This piece closes the back of a robot joint over its 48 V electronics and must keep out dust and splashes to IP54, survive knocks, and come off for service. Measured along the joint's axis from the centre line of its side port, the housing's round rim, 116 mm across, crosses the axis at 42 mm and rises toward the port at 16.5°; a foam gasket, 3 mm wide and 2 mm thick, is to be squeezed to 1.3 mm on it. Four posts with M3 threads end at 57.1 mm, on a radius of 49.5 mm at 45° to the port's direction, and their screws have nylon sealing washers, 6 mm across and 0.5 mm thick, under the heads. The tallest part inside, a brake plunger, reaches 62.1 mm at a radius of 29.7 mm; 9,000 are needed a year.

At 9,000 a year a mould pays, and a moulded shell gives the domed shape, lip and screw seats in one shot. PC-ABS in a V0 grade takes knocks and doesn't feed a fire on the board.

Walls are about 2 mm. The top stands at 68 mm, so its inside at 66 mm clears the plunger by almost 4 mm. Four lugs stand directly on the posts, with 2.9 mm of plastic under each screw. The posts thus stop the cap, and the screws can't crush the gasket beyond 1.3 mm. The gasket lies in a rebate, and a lip 1.6 mm proud of the housing hangs over its edge. A seat only as wide as the 2 mm wall would leave the inner 1 mm of the 3 mm gasket unsqueezed. The wall is therefore thicker inward at the rim, to a radius of 54.9 mm at the back, and its inner face rises from there with 0.5° of draft until it meets the 2 mm wall, so that it still draws. This makes the seat 3.2 mm wide at the back and 3.5 mm on the port's side. With its lip the rim is up to 5 mm thick, so it cools slowly and may sink a little; the foam, squeezed by 0.7 mm, takes that up.

The screw recesses are 6.6 mm wide at the floor and open outward. They widen by 1 mm over 10 mm of height, so the mould draws along the axis without slides. The nylon washers lie on the floor and seal the screw holes.

The model, in CadQuery:

```python
"""Large cap."""

import math
import cadquery as cq

R, TOP, RIM_Z, SLANT = 58, 68, 42, 16.5
POST_R, POST_ANGLES, CAP_SEAT = 49.5, (45, 135, 225, 315), 60
# Cap sections: x and z at the back, x and z on the port's side, half the width
CAP_ROWS = ((-57.2, 40, 57.2, 62.6, 57.2), (-56.2, 53, 56, 64.3, 56.1), (-54.5, 62, 54.2, 65.8, 54.4), (-51.5, 66.4, 51.5, 67, 51.5), (-46, 68, 46, 68, 46))
DECK = 22
CLEAR = {3: 3.4}
CAP_WALL, CAP_LIP, CAP_LIP_HEIGHT, CAP_SKIRT, CAP_RECESS, CAP_FLARE = 2, 1.6, 3, 0.8, 6.6, 18
GASKET_SQUEEZED, GASKET_WIDTH = 1.3, 3
CAP_DRAFT = 0.5  # degrees, on the thicker wall behind the gasket's seat
CARRIER = 6.5
BOARD = 1.6
LOWER_POST = 16
UPPER_POST = 11
POST_TOP = DECK + CARRIER + LOWER_POST + BOARD + UPPER_POST


def on_posts(solid, z):
    """A copy of the solid at each post, its x axis pointing outward."""
    return (
        cq.Workplane("XY", origin=(0, 0, z))
        .polarArray(POST_R, POST_ANGLES[0], 360, len(POST_ANGLES))
        .eachpoint(lambda place: solid.moved(place))
    )


def flared_pocket(width, flare, reach, z):
    """Round behind a screw, and flaring out along x."""
    angle = math.radians(flare)
    x, y = -width / 2 * math.sin(angle), width / 2 * math.cos(angle)
    wide = y + (reach - x) * math.tan(angle)
    return (
        cq.Workplane("XY", origin=(0, 0, z))
        .moveTo(x, y)
        .threePointArc((-width / 2, 0), (x, -y))
        .lineTo(reach, -wide)
        .lineTo(reach, wide)
        .close()
        .val()
    )


def oval(x0, z0, x1, z1, half, inset=0):
    """An ellipse from (x0, z0) to (x1, z1), 2 x half wide along y."""
    along = cq.Vector(x1 - x0, 0, z1 - z0)
    plane = cq.Plane(((x0 + x1) / 2, 0, (z0 + z1) / 2), along, along.cross(cq.Vector(0, 1, 0)))
    stretch = cq.Matrix([[along.Length / 2 - inset, 0, 0, 0], [0, half - inset, 0, 0], [0, 0, 1, 0], [0, 0, 0, 1]])
    circle = cq.Wire.makeCircle(1, cq.Vector(0, 0, 0), cq.Vector(0, 0, 1))
    return circle.transformGeometry(stretch).moved(cq.Location(plane))


def rim_row(r, lift):
    """The section of a barrel of radius r, lift above the cap's slanted face."""
    slant = math.radians(SLANT)
    rise, z = r * math.tan(slant), RIM_Z + GASKET_SQUEEZED / math.cos(slant) + lift
    return -r, z - rise, r, z + rise, r


def cap_outside():
    """The cap as the mould's cavity forms it: dome, lip, and screw recesses that open outward."""
    dome = cq.Solid.makeLoft([oval(*row) for row in (rim_row(R, 0.5), *CAP_ROWS)])
    lip = cq.Solid.makeLoft(
        [oval(*rim_row(R + out, lift)) for out, lift in ((CAP_LIP, -CAP_SKIRT), (CAP_LIP - 0.06, CAP_LIP_HEIGHT - 1), (-CAP_LIP, CAP_LIP_HEIGHT + 1))],
        True,
    )
    recess = cq.Solid.makeLoft(
        [flared_pocket(CAP_RECESS + wider, CAP_FLARE, 2 * CAP_RECESS, z) for z, wider in ((0, 0), (10, 1))],
        True,
    )
    return cq.Workplane(obj=dome).union(lip).cut(on_posts(recess, CAP_SEAT))


def cap_inside():
    """The room under the cap and the gasket's rebate, less the lugs that stand on the posts."""
    rows = [(x0, z0 - drop * CAP_WALL, x1, z1 - (0.5 + drop / 2) * CAP_WALL, half) for (x0, z0, x1, z1, half), drop in zip(CAP_ROWS, (0, 0.2, 0.5, 0.9, 1))]
    seat_r = R - 0.1 - GASKET_WIDTH  # the gasket's inner edge
    room = cq.Solid.makeLoft(
        [oval(*row, CAP_WALL * share) for row, share in zip((rim_row(R, -1.5), *rows), (1, 1, 0.95, 0.85, 0.55, 0.2))]
    )
    # Thickens the wall at the rim, so that the seat backs the gasket's whole width
    core = cq.Solid.makeCone(
        seat_r,
        seat_r - TOP * math.tan(math.radians(CAP_DRAFT)),
        TOP,
        cq.Vector(0, 0, rim_row(seat_r, -2)[1]),
        cq.Vector(0, 0, 1),
    )
    lug = cq.Solid.makeLoft(
        [flared_pocket(CAP_RECESS + wider, CAP_FLARE, 2 * CAP_RECESS, z) for z, wider in ((0, 3.5), (14, 4.9))],
        True,
    )
    rebate = cq.Solid.makeLoft([oval(*rim_row(R + out, lift)) for out, lift in ((0.9, -2), (0.1, 0))], True)
    return cq.Workplane(obj=room).intersect(cq.Workplane(obj=core)).cut(on_posts(lug, POST_TOP)).union(rebate)


cap_pin = cq.Solid.makeCone(CLEAR[3] / 2 + 0.1, CLEAR[3] / 2, CAP_SEAT - POST_TOP)

cap = cap_outside().cut(cap_inside()).cut(on_posts(cap_pin, POST_TOP))

result = cap
```
